We need the side wall of a tracked robot's welded hull, 240 a year. Positions are (x rearward, z up) in mm.

The belly sheet butts against the wall's inner face. Its outer face runs through (-655,487), (-655,260), (-530,140), (670,140), (742,215), (742,388) and (668,487), with outside bends of radius 9. A flat rim lies on top at z 487.

The final drive sits at (634,268). Its housing has a pilot 84 in diameter and 3.4 long, and six M8 screws on a 112 circle, the first level with the centre. They clamp housing and gearbox from both sides of the wall. The track pulls there with up to 3,140 N, 103 outside the wall.

Four track-frame posts have 30 mm stubs, at (-338,342), (-100,330), (125,316) and (385,310). Upright ribs will be welded inside, behind the posts and on both sides of the drive. Expect water, grit and powder.

The wall closes the hull and carries the track's frame and drive. It is one flat blank, laser cut from 4 mm S235, which welds readily to the belly and takes powder coat afterwards.

The outline follows the belly's outer face, with 9 mm corners to match its bends, so the seam runs flush all round.

Thickness is tied to the drive. The housing's pilot is 3.4 long, so a 4 mm wall leaves 0.6 and the screws clamp the wall itself. The pilot hole is 84.4 and the six screw holes are 9.

The track's pull brings 3,140 × 0.103 = 323 N·m to the wall. A flat 4 mm sheet would flex under that, so the ribs behind it have to take the bending.

The post holes are 30.3. That locates the 30 mm stubs closely enough to weld them without a fixture for each.

The part in CadQuery (millimetres):

```python
"""Hull side, drawn flat: the brief's z (up) is y here, and the thickness runs along z from 0 to 4."""

from math import cos, radians, sin
import cadquery as cq

HULL_T = 4
HULL_R = 5
NOSE_X, TAIL_X, FLOOR_Z = -655, 742, 140
DECK_Z = 500
DECK_T = 3
GASKET_T = 2
RIM_T = 8
RIM_TOP = DECK_Z - DECK_T - GASKET_T
WALL_TOP = RIM_TOP - RIM_T
SLOPE_FOOT, SLOPE_HEAD = (TAIL_X, 388), (668, WALL_TOP)
NOSE_FOOT, FLOOR_FRONT = 260, -530  # the nose is cut back behind the track, so that the track meets a step first
BELLY = [(NOSE_X, WALL_TOP), (NOSE_X, NOSE_FOOT), (FLOOR_FRONT, FLOOR_Z), (670, FLOOR_Z), (TAIL_X, 215), SLOPE_FOOT, SLOPE_HEAD]
SPROCKET = (634, 268)
POSTS = [(-338, 342), (-100, 330), (125, 316), (385, 310)]
DRIVE_PCD = 112
DRIVE_PILOT = 84


def polar(r, angle, about=(0, 0)):
    return about[0] + r * cos(radians(angle)), about[1] + r * sin(radians(angle))


def circle_of(count, pcd, first=0, about=(0, 0)):
    return [polar(pcd / 2, first + k * 360 / count, about) for k in range(count)]


result = (
    cq.Workplane("XY")
    .polyline(BELLY)
    .close()
    .extrude(HULL_T)
    .edges("|Z")
    .edges("not (<X and >Y)")
    .fillet(HULL_R + HULL_T)
    .faces(">Z")
    .workplane(origin=(0, 0, 0))
    .pushPoints([SPROCKET])
    .hole(DRIVE_PILOT + 0.4)
    .pushPoints(circle_of(6, DRIVE_PCD, 0, SPROCKET))
    .hole(9)
    .pushPoints(POSTS)
    .hole(30.3)
)
```
